A gripper's piston is pushed by air at up to 0.6 MPa and drives a rocker with its tail. Distances are from the cylinder's floor, positive toward the air inlet.

- Cylinder: 7 mm bore, anodised aluminium, closed by a plug at 16 mm.
- Beyond the floor a 5.5 mm guide runs to a plate at -10 mm.
- Rocker: 2 mm thick, with a fork for a 1.5 mm dowel across the piston's axis. Its pivot is 5.5 mm off that axis, at -5.25 mm; its foot, 3.2 mm wide, comes in through a slot in the body, along the guide. The dowel moves from -2.7 to -7.8 mm. Push 19 N, with 9 N sideways.
- Return spring, on the floor: 6.6 mm outside, 0.4 mm wire; about 11 mm long when the piston is back at the inlet.
- Lip seal: 4.5 x 7 x 1.5 mm.
- Magnet for a position switch: 3 mm across, 4 mm long.
- 5 to 50 °C, 2 million cycles; 3,000 a year.

Acetal slides on anodised aluminium without scoring it, and turns easily. Shank and land have 0.07 mm of play in their bores.

The 5.43 mm shank runs in the guide and takes the rocker's side push there, away from the seal. The spring fits round it and bears on the 6.93 mm land. Behind that come the seal's groove, 1.7 mm wide, and a 6.5 mm crown that lets air into the lips. At 20.3 mm overall the piston stays 0.3 mm clear of plug and plate at its two ends of travel.

A slot 2.2 mm wide and 5.5 mm deep in the tail takes the rocker. The dowel is pressed through both cheeks, 1.9 mm from the tail, in a 1.45 mm hole. Push and side push together load it with √(19² + 9²) = 21 N, so with a 5 mm dowel the cheeks bear 21 / (1.5 × 2.8) = 5.0 MPa. The magnet goes in from the crown and is gripped only in the shank, where swelling does no harm to the seal's groove.

CAD program (CadQuery, mm):

```python
"""Piston. Along z, from the tail at 0 to the crown; the drive pin lies along x."""

import cadquery as cq

BORE_D = 7
PISTON_PLAY = 0.07  # piston and plug in their bores, before anodising
EDGE_BREAK = 0.15
REAM_SHORT = 0.5  # a reamer stops so far from a hole's floor
GUIDE_D = 5.5  # beyond the cylinder, for the piston's shank
ROCKER_T = 2
ROCKER_SIDE_PLAY = 0.2  # in the body's slot and in the piston's clevis
DRIVE_PIN_D = 1.5  # ISO 8734, across the clevis
DRIVE_PIN_PRESS = 0.05  # over its hole in the acetal
SLOT_W = ROCKER_T + ROCKER_SIDE_PLAY
CROWN_D = 6.5  # lets the air into the seal's lips
CROWN_L = 0.8
SEAL_ID = 4.5
SEAL_GROOVE_L = 1.7
LAND_L = 2  # behind the seal
SHANK_L = 15.8  # it takes the rocker's side load in its own guide, away from the seal's track
PISTON_CHAMFER = 0.3
CLEVIS_L = 5.5
CLEVIS_PIN_Z = 1.9  # from the tail to the drive pin
MAGNET_L = 4
MAGNET_SEAT_D = 2.92  # in the shank, where its swell touches nothing
MAGNET_WAY_D = 3.1  # through crown and land
MAGNET_STEP_D = 2.5  # inside the shoulder that it stops on
PISTON_D = BORE_D - PISTON_PLAY
SHANK_D = GUIDE_D - PISTON_PLAY
SEAL_Z = SHANK_L + LAND_L
PISTON_L = SEAL_Z + SEAL_GROOVE_L + CROWN_L
MAGNET_DEPTH = PISTON_L - SHANK_L + MAGNET_L

shank = cq.Workplane("XY").circle(SHANK_D / 2).extrude(SHANK_L).faces("<Z").chamfer(PISTON_CHAMFER)
land = (
    cq.Workplane("XY", origin=(0, 0, SHANK_L))
    .circle(PISTON_D / 2)
    .extrude(LAND_L)
    .faces("<Z")
    .chamfer(EDGE_BREAK)
)
piston = (
    shank.union(land)
    .faces(">Z")
    .workplane()
    .circle(SEAL_ID / 2)
    .extrude(SEAL_GROOVE_L)
    .faces(">Z")
    .workplane()
    .circle(CROWN_D / 2)
    .extrude(CROWN_L)
    .faces(">Z")
    .chamfer(EDGE_BREAK)
)

# magnet's seat
piston = (
    piston.faces(">Z")
    .workplane()
    .cskHole(MAGNET_WAY_D, MAGNET_WAY_D + 2 * EDGE_BREAK, 90, depth=PISTON_L - SHANK_L)
    .faces(">Z")
    .workplane()
    .hole(MAGNET_SEAT_D, MAGNET_DEPTH)
    .faces(">Z")
    .workplane()
    .hole(MAGNET_STEP_D, MAGNET_DEPTH + REAM_SHORT)
)

slot = cq.Workplane("XY").box(SLOT_W, BORE_D, CLEVIS_L, centered=(True, True, False))
drive_pin_hole = (
    cq.Workplane("YZ", origin=(0, 0, CLEVIS_PIN_Z))
    .circle((DRIVE_PIN_D - DRIVE_PIN_PRESS) / 2)
    .extrude(BORE_D, both=True)
)

result = piston.cut(slot).cut(drive_pin_hole)
```
